Sixty times a year we need a cross member that ties two arms of a robot gripper together and carries its deck. The arms run beneath it, 60 mm wide, centred 187.5 mm either side of its middle; its closed ends, including 4 mm end caps, finish flush with their outer faces. An 8 mm deck plate, 310 mm wide, lies on top, and its edge stops 40 mm outward of the member's centreline and needs room for a weld there. In the worst case, a fault in the jaw drive, the deck loads it with about 6 kN vertically and 8 kN level, square to its length. It works in falling clay dust.

Flat faces above and below make the joints simple, so this is rectangular tube laid flat: 100 mm wide, 60 mm high, 4 mm wall. It is S235, sawn square to 427 mm, which becomes 435 mm with the two caps.

Strength isn't critical. Even with both loads at mid-span, the moments are 6 × 0.375 / 4 = 0.56 kN m and 8 × 0.375 / 4 = 0.75 kN m. Section moduli of 24 and 32 cm³ keep the sum of the stresses near 47 MPa.

The width has a clearer job. The tube reaches 50 mm outward of its centreline and the deck stops at 40 mm, which leaves a 10 mm ledge, rounded at its outer edge, for the deck's edge weld.

One 8 mm hole in the underside, at mid-length, lets hot air out while the caps are welded on. It faces down, away from falling dust.

CAD program (build123d, mm):

```python
"""Cross tube."""

from build123d import *

ARM_X = 187.5
ARM_W = 60
CROSS_W = 100
CROSS_H = 60
TUBE_WALL, TUBE_R, VENT_D = 4, 6, 8
CAP_T = 4
CROSS_L = 2 * ARM_X + ARM_W - 2 * CAP_T

with BuildPart() as tube:
    with BuildSketch():
        RectangleRounded(CROSS_W, CROSS_H, TUBE_R)
        RectangleRounded(CROSS_W - 2 * TUBE_WALL, CROSS_H - 2 * TUBE_WALL, TUBE_R - TUBE_WALL, mode=Mode.SUBTRACT)
    extrude(amount=CROSS_L / 2, both=True)
    with BuildSketch(Plane.XZ):  # weld vent in the underside
        Circle(VENT_D / 2)
    extrude(amount=CROSS_H, mode=Mode.SUBTRACT)

result = tube.part
```
